On the rear end of a motor shaft, a nut clamps a row of parts against a shoulder: the ball bearing's inner ring, then your part, then the resolver's rotor. Your part sets the resolver's place along the shaft.

Count from the rear face of the bearing. The resolver's rotor must start at 4.0; its bore is 9.52 and its outside 20. The bearing's inner ring has a 10 bore and is 15.1 across; outside that comes its shield, which must not be touched. The shaft is 10.005 up to 2.0 and then tapers to 9.5 at 3.0. The housing round it has a 20 bore and stands still.

Allow 5 kN from the nut. The shaft turns at up to 6,000 rpm, in a dry, closed space. We need 5,000 a year.

A plain ring, turned from free-cutting bar, has the two things that matter: a true length and square faces.

The length is 4, the distance from bearing to resolver. The outside is 14, so the ring presses on the bearing's inner ring and stays 0.55 a side inside its edge, clear of the shield. It also leaves 3 mm to the housing.

The bore is 10.1. It slips over the 10.005 journal by hand, and the small play does no harm, since the ring locates nothing radially.

Edges are chamfered 0.3, so that no burr holds the faces apart. The faces that remain run from 10.7 to 13.4, about 51 mm². Under 5 kN that is 98 MPa, which this steel bears without setting. Blackening is enough against rust in a dry space, and hardly changes the length.

The model, in CadQuery:

```python
"""Resolver spacer.

REAR_BEARING_Z and RESOLVER_Z count from the housing's joint face, 5 in front of the bearing's rear face.
The ring itself starts at z = 0, on the bearing.
"""

import cadquery as cq

BEARING_W = 8
REAR_BEARING = (10, 26, 15.1)   # 6000 C3
REAR_BEARING_Z = -3
RESOLVER_Z = 9
SPACER_D, SPACER_L = 14, RESOLVER_Z - REAR_BEARING_Z - BEARING_W


def sleeve(outside, bore, length, edge=0):
    ring = cq.Workplane("XY").circle(outside / 2).circle(bore / 2).extrude(length)
    if edge:
        ring = ring.edges("%CIRCLE").chamfer(edge)
    return ring


RING_EDGE = 0.3
SPACER = (SPACER_D, REAR_BEARING[0] + 0.1, SPACER_L)

result = sleeve(*SPACER, RING_EDGE)
```
